- Holds 10 L of pesticide under a drone; 1,000 a year.
- Datum: centre of the tank's top; y rearward, z up.
- Four 20 mm legs cross the top's level at x = ±163.7, y = -84 and 60, leaning out 21 degrees downward. Clamps sit 35 mm further down each leg and meet the tank 33 mm from its axis; each is 42 mm wide.
- Above: a battery tray on four points, x = ±84, y = -92 and 56.
- Below the tail: a pump, 135 x 80 x 55 mm.
- Filler in front of y = -160. Its cap has a 128 mm bore and a 6 mm pitch thread; a 101.4 mm strainer drops in.
- Outlet cap: 53 mm bore, 4 mm pitch; a 21 mm filter stands up through the outlet. The outlet's end is at most 240 mm down.
- Must drain fully, show its level and stand sun and knocks.

The shape is hollow, with four deep pockets, a neck and a sump, and it must not leak. I mould it rotationally in HDPE, which resists pesticides and knocks. Plain HDPE turns brittle in the sun, so I take a UV-stabilised grade of powder, left unpigmented so that the level shows. There is no core to draw out and no seam to weld. The wall is 2.2 mm, and outside edges are rounded by 11 mm so that the powder flows and the wall stays even.

The tank is 354 mm wide and reaches out to the legs' inner sides; their clamps reach into pockets 55 mm wide. Behind the outlet the belly rises steeply and roofs the pump. The rest slopes to the 52 mm sump at y = -105. A level floor beside the sump, some 36 cm², would keep 3.6 mL for each millimetre that the liquid stands deep, and the tank must drain fully. So the floor falls 3 degrees toward the sump from both sides, 2 mm in 38. The ring round the outlet must stay level to seal, and is rinsed out with the cap off.

The neck, 126 mm across, stands at y = -230 and tilts 8 degrees forward for pouring. Both threads are moulded on, two turns each. The mouth is cut to 102 mm and the outlet to 24. Ribs on the tail mark 7 to 10 L.

The model, in FreeCAD:

```python
"""Tank, moulded rotationally in UV-stabilised, unpigmented HDPE."""

import math
import FreeCAD as App
import Part
from FreeCAD import Vector

THREAD_START = 18
SKID_X = 290
FOAM_D = 44
LEG_YS = (-84, 60)
LEG_LEAN = 21
SADDLE_H = 24
TANK_Z, TANK_WALL, TANK_ROUND, TANK_DEPTH = 351, 2.2, 11, 176
TANK_SIDE = [(44, -232), (110, -196), (183, -112), (183, 62), (135, 134), (90, 146)]
TANK_TAIL = TANK_SIDE[-1][1]
TANK_FACETS = [((0, -135, -176), (0, -300, -36), (50, -135, -176)), ((69, -135, -176), (109, -194, -117), (170, -127, -92)),
               ((69, -90, -176), (183, -90, -87), (69, 0, -176)), ((183, 0, -68), (130, 0, 0), (183, 50, -68)),
               ((10, -135, -176), (67, -135, -173), (10, 0, -176))]  # the last is the floor, which falls 3 degrees toward the sump from both sides
BELLY_LINE = [(-78, -176), (-58, -76), (TANK_TAIL, -61)]  # behind the sump the belly rises steeply, and then roofs the pump
LEVEL_MARKS = (-7.5, -17, -26, -35)  # 10, 9, 8 and 7 L, moulded on the tail; 10 L also just wets the strainer's floor
NECK_Y, NECK_TILT, NECK_D, NECK_H, SNOUT_R, SNOUT_BLEND = -230, 8, 126, 39.7, 80, 16
SUMP_Y, SUMP_D, SUMP_END, SUMP_HOLE, MOUTH_D = -105, 52, -225, 24, 102
NECK_THREAD, SUMP_THREAD = (NECK_D, 6, 3, 1.5, 30), (SUMP_D, 4, 2.5, 1, 30)  # d, pitch, height, crest, angle
NECK_THREAD_Z, SUMP_THREAD_Z, THREAD_TURNS = 23, 5.5, 2  # the sump's counts from its end
POCKET_W = 55
BOSS_H = 9

X, Y, Z = Vector(1, 0, 0), Vector(0, 1, 0), Vector(0, 0, 1)


def mirrored(side):
    """A whole outline from its right side, given front to rear."""
    return [*side, *((-x, y) for x, y in reversed(side))]


def outward(a, b):
    """The normal of a side of an anticlockwise outline in XY."""
    return Vector(b.y - a.y, a.x - b.x, 0).normalize()


def grown(points, grow):
    """The corners of an anticlockwise outline after all its sides move outward."""
    points = [Vector(x, y, 0) for x, y in points]
    corners = []
    for a, b, c in zip([points[-1], *points[:-1]], points, [*points[1:], points[0]]):
        m, n = outward(a, b), outward(b, c)
        corners.append(b + (m + n) * (grow / (1 + m.dot(n))))
    return corners


def outline(points, corner):
    """A flat face with rounded corners."""
    arcs = []
    for a, b, c in zip([points[-1], *points[:-1]], points, [*points[1:], points[0]]):
        u, v = (a - b).normalize(), (c - b).normalize()
        half = u.getAngle(v) / 2
        reach = corner / math.tan(half)
        middle = b + (u + v).normalize() * (corner / math.sin(half) - corner)
        arcs.append((b + u * reach, middle, b + v * reach))
    edges = []
    for arc, following in zip(arcs, [*arcs[1:], arcs[0]]):
        edges.append(Part.Arc(*arc).toShape())
        edges.append(Part.LineSegment(arc[2], following[0]).toShape())
    return Part.Face(Part.Wire(edges))


def helical(pitch, angle, flat, narrow, wide, z, turns):
    """A right-hand helix from z, whose section widens by the thread's angle from a flat at one radius to the other radius."""
    foot = flat / 2 + abs(wide - narrow) * math.tan(math.radians(angle / 2))
    section = Part.makePolygon([Vector(wide, 0, -foot), Vector(narrow, 0, -flat / 2), Vector(narrow, 0, flat / 2),
                                Vector(wide, 0, foot), Vector(wide, 0, -foot)])
    path = Part.Wire(Part.makeHelix(pitch, pitch * turns, narrow).Edges)
    turn = path.makePipeShell([section], True, True)
    return turn.transformed(App.Placement(Vector(0, 0, z), App.Rotation(Z, THREAD_START)).toMatrix())


def ridge(thread, z, turns):
    d, pitch, height, crest, angle = thread
    return helical(pitch, angle, crest, d / 2 + height, d / 2 - 0.8, z, turns)


def leg_place(side, y):
    return App.Placement(Vector(side * SKID_X, y, FOAM_D / 2), App.Rotation(Z, 90 - 90 * side) * App.Rotation(Y, -LEG_LEAN))


NECK = App.Placement(Vector(0, NECK_Y, 0), App.Rotation(X, NECK_TILT))


def beyond_facet(points, inset, side=1):
    """The space outside the plane through three points of the tank, moved inward."""
    a, b, c = (Vector(side * x, y, z) for x, y, z in points)
    normal = (b - a).cross(c - a).normalize()
    if normal.dot(a - Vector(0, -50, -60)) < 0:
        normal = normal * -1
    space = Part.makeBox(1000, 1000, 1000, Vector(-500, -500, 0))
    return space.transformed(App.Placement(a - normal * inset, App.Rotation(Z, normal)).toMatrix())


def tank_plan():
    """The tank's plan less its rounding, with the snout blended into the sides."""
    neck = Vector(0, NECK_Y, 0)
    a, b = (Vector(x, y, 0) for x, y in TANK_SIDE[:2])
    normal, along = outward(a, b), (b - a).normalize()
    away = (a - neck).dot(normal) + SNOUT_BLEND
    centre = neck + normal * away + along * math.sqrt((SNOUT_R + SNOUT_BLEND) ** 2 - away ** 2)
    radius = SNOUT_BLEND + TANK_ROUND
    to_snout = (neck - centre).normalize()
    blend = [centre + to_snout * radius, centre + (to_snout - normal).normalize() * radius, centre - normal * radius]
    left = [Vector(-p.x, p.y, 0) for p in reversed(blend)]
    sides = grown(mirrored(TANK_SIDE), -TANK_ROUND)[1:-1]  # the front corners lie within the snout
    return Part.Face(Part.Wire([
        Part.Arc(left[2], Vector(0, NECK_Y - SNOUT_R + TANK_ROUND, 0), blend[0]).toShape(),
        Part.Arc(*blend).toShape(),
        *Part.makePolygon([blend[2], *sides, left[0]]).Edges,
        Part.Arc(*left).toShape(),
    ]))


def tank_core():
    """The tank less its rounding on every side."""
    floor, half = -SADDLE_H - BOSS_H - TANK_ROUND, POCKET_W / 2 + TANK_ROUND
    pocket = outline([Vector(floor, -half, 150), Vector(floor + 100, -half - 9, 150),
                      Vector(floor + 100, half + 9, 150), Vector(floor, half, 150)], TANK_ROUND + 5).extrude(Vector(0, 0, 250))

    (y0, z0), knee, (y1, z1) = BELLY_LINE
    near = (2 * y0 - knee[0], 2 * z0 - knee[1])
    far = (2 * y1 - knee[0], 2 * z1 - knee[1])
    corners = grown([near, (far[0], near[1]), far, knee], TANK_ROUND)
    bay = outline([Vector(-200, p.x, p.y) for p in corners], TANK_ROUND + 25).extrude(Vector(400, 0, 0))

    plan = tank_plan()
    plan.translate(Vector(0, 0, TANK_ROUND - TANK_DEPTH))
    core = plan.extrude(Vector(0, 0, TANK_DEPTH - 2 * TANK_ROUND))
    for points in TANK_FACETS:
        for side in (1, -1) if points[0][0] else (1,):
            core = core.cut(beyond_facet(points, TANK_ROUND, side))
    core = core.cut(bay)
    for side in (1, -1):
        for y in LEG_YS:
            place = App.Placement(Vector(0, 0, -TANK_Z), App.Rotation()) * leg_place(side, y)
            core = core.cut(pocket.transformed(place.toMatrix()))
    return core.Solids[0]


def tank_skin(inset=0.0):
    """The tank as a solid; with an inset, the room in it."""
    belly = tank_core().makeOffsetShape(TANK_ROUND - inset, 0.0001, True)

    top = NECK_H - inset
    neck = Part.makeCylinder(NECK_D / 2 - inset, top + 16, Vector(0, 0, -16))
    if inset:  # the melt fills the corner under the rim
        neck = neck.makeFillet(2, [e for e in neck.Edges if e.CenterOfMass.z > top - 1])
    neck = neck.transformed(NECK.toMatrix())

    r, root = SUMP_D / 2 - inset, inset * 0.3 - TANK_DEPTH - 7
    # flares forward and sideways into the belly
    flared = Part.makeLoft([Part.Wire(Part.makeCircle(r + flare, Vector(0, SUMP_Y - 0.85 * flare, z)))
                            for z, flare in ((root, 0), (root + 20, 8))], True)
    end = SUMP_END + inset
    sump = Part.makeCylinder(r, root - end, Vector(0, SUMP_Y, end))
    sump = sump.makeFillet(3.5 - inset, [e for e in sump.Edges if e.CenterOfMass.z < end + 1])

    wide = (NECK_D + 10 - 0.83 * inset) / 2
    collar = Part.makeCone(wide, wide - 7, 7, Vector(0, NECK_Y, -inset))

    marks = []
    if not inset:
        for z in LEVEL_MARKS:
            mark = Part.makeCylinder(1, 22)
            marks.append(mark.transformed(App.Placement(Vector(-11, TANK_TAIL - 0.4, z), App.Rotation(Y, 90)).toMatrix()))
    skin = belly.multiFuse([neck, flared, sump, collar, *marks]).removeSplitter()
    if not inset:
        skin = skin.fuse(ridge(NECK_THREAD, NECK_THREAD_Z, THREAD_TURNS).transformed(NECK.toMatrix()))
        skin = skin.fuse(ridge(SUMP_THREAD, SUMP_THREAD_Z, THREAD_TURNS).translated(Vector(0, SUMP_Y, SUMP_END)))
    return skin


tank = tank_skin().cut(tank_skin(TANK_WALL))
mouth = Part.makeCylinder(MOUTH_D / 2, 5, Vector(0, 0, NECK_H - 5))
tank = tank.cut(mouth.transformed(NECK.toMatrix()))
tank = tank.cut(Part.makeCylinder(SUMP_HOLE / 2, 5, Vector(0, SUMP_Y, SUMP_END)))

result = tank
Part.show(result)
```
